A long terminal box on a robot's upper arm is folded from sheet, but one long side stops at a lip 20 mm high; this piece closes that side up to the rim, 163 mm above the box's back. The end walls leave 766 mm between them. From the middle of the length, with heights from the back, 8 mm leads pass in 20 mm grips at −295, 180 and 315 mm (50 high) and −255 mm (95 high), and a motor cable passes an M32 gland at 225 mm (50 high).

The lid's M4 screws enter this side at −300, 0 and 300 mm, 10 mm below the rim. The finished box must meet IP54, and 150 are needed each year.

Everything this side has to do lies in one plane, so it is a flat strip with no bends: 2 mm DC01 sheet, the usual stuff for a folded box and easy to weld to it. It is 765.6 mm long, which leaves 0.2 mm for the weld at each end, and 143 mm high, from the lip's edge to the rim. The seam to the lip and both ends are welded tight for IP54.

The laser cuts all eight holes together with the outline, so the piece needs no drilling. Four are 20 mm for the grips and one is 32.5 mm for the M32 gland. Three of 5.4 mm take clinch nuts, because 2 mm of sheet is too thin to hold an M4 thread. The gland's hole keeps almost 19 mm of metal to its nearest neighbour.

The part in OpenSCAD (millimetres):

```openscad
// Arm box front.

$fn = 96;

SHEET = 2;
WELD_GAP = 0.2;
CLINCH_HOLE = 5.4;

GLAND_HOLE = 20;
MOTOR_GLAND_THREAD = 32;
GLAND_PLAY = 0.5;
LID_SCREW_IN = 10;

ARM_GLANDS = [[180, 50], [315, 50], [-295, 50], [-255, 95]];  // along the wall, height
ARM_MOTOR_GLANDS = [[225, 50]];  // elbow
ARM_BOX_DEPTH = 163;
ARM_LID_SCREWS = [-300, 0, 300];
ARM_BOX_W = 770;
ARM_BOX_LIP = 20;  // the box is deeper than wide, so its front wall is welded onto a lip

// Past its bend a wall runs on to its neighbour's inner edge. Each corner is welded tight, with its relief, and dressed; the beads are not drawn
half = ARM_BOX_W / 2 - SHEET - WELD_GAP;

module holes(d, at) {
    for (p = at)
        translate(p)
            circle(d = d);
}

linear_extrude(SHEET)
    difference() {
        translate([-half, ARM_BOX_LIP])
            square([2 * half, ARM_BOX_DEPTH - ARM_BOX_LIP]);
        holes(GLAND_HOLE, ARM_GLANDS);
        holes(MOTOR_GLAND_THREAD + GLAND_PLAY, ARM_MOTOR_GLANDS);
        holes(CLINCH_HOLE, [for (u = ARM_LID_SCREWS) [u, ARM_BOX_DEPTH - LID_SCREW_IN]]);
    }
```
